Crossed rollers are fed into a robot joint's output bearing through a hole in the side of its outer ring. This plug then closes the hole, and the rollers run over it. Distances go outward from the roller circle, which is 42 mm across.

- The hole is radial, 4.5 across and reamed. The ring is 42.6 inside and 62 outside.
- The raceway is a 90° V round the ring's axis, with its apex 2.12 out. Rollers are 3 mm; they must meet no raised edge at the plug and should not load it.
- A 1.5 mm spring pin, parallel to the ring's axis, enters the hole 6 out and ends about 1 short of its far side.
- Nothing may stand proud of the ring, inside or outside.
- One per joint, 1,000 a year.

The plug's tip is a piece of raceway, so it gets the ring's own kind of steel, 100Cr6. It is turned, grooved and cross-drilled, then hardened and ground outside. The groove is lapped with the plug in its ring.

The body is 4.48 across, a close fit in the reamed hole, as any tilt would lift one edge of the groove. It is 9.4 long. The tip lies 0.05 behind the ring's bore, and the outer end 0.25 below the rim.

A straight groove would lie about 0.1 deeper at its ends than in the middle, and leave a step there, so I sweep the 90° V round the ring's axis. Its apex lies 2.14 out, 0.02 behind the raceway's. While one roller crosses the plug, its neighbours on the ring carry the load, and no raised edge meets it.

The pin's hole is 1.5, straight through at 6, and leaves about 1.5 of steel on each side. It also fixes the plug's angle, so the groove can't turn out of line.

The model, in FreeCAD:

```python
"""Square loading plug."""

import math
import FreeCAD as App
import Part
from FreeCAD import Vector

EDGE = 0.2  # break on turned edges, except at the plug's tip, which stays sharp
PILOT_PLAY = 0.02  # H7/g6 pilots
RACE_GAP = 0.6  # on diameter, each side of the roller circle

# inside
race_d = 42
roller = 3
plug_d = 4.5
plug_length = 9.4
pin_d = 1.5
pin_out = 6


def plug_section():
    """Along the plug, from the roller circle outward; it goes in with liquid gasket"""
    tip = RACE_GAP / 2 + 0.05
    end = tip + plug_length
    r = (plug_d - PILOT_PLAY) / 2
    points = [(0, tip), (r, tip), (r, end - EDGE), (r - EDGE, end), (0, end), (0, tip)]
    return Part.Face(Part.makePolygon([Vector(x, 0, z) for x, z in points]))


def plug_vee():
    """Depth of the V in the plug's tip, from the roller circle: 0.02 behind the raceway, so that no edge of the plug stands up in the rollers' way."""
    return roller / math.sqrt(2) + 0.02


def loading_plug():
    """Its V is a piece of the raceway, curved about the ring's axis."""
    vee = plug_vee()
    plug = plug_section().revolve(Vector(0, 0, 0), Vector(0, 0, 1), 360)

    ring_centre = Vector(0, 0, -race_d / 2)
    profile = Part.Face(Part.makePolygon([Vector(-vee, 0, 0), Vector(vee, 0, 0), Vector(0, 0, vee), Vector(-vee, 0, 0)]))
    raceway = profile.revolve(ring_centre, Vector(1, 0, 0), 360)
    # keeps the seam of the raceway away from the plug
    raceway.rotate(ring_centre, Vector(1, 0, 0), 180)

    pin = Part.makeCylinder(pin_d / 2, plug_d, Vector(plug_d / 2, 0, pin_out), Vector(-1, 0, 0))
    return plug.cut(raceway).cut(pin).removeSplitter()


result = loading_plug()
Part.show(result)
```
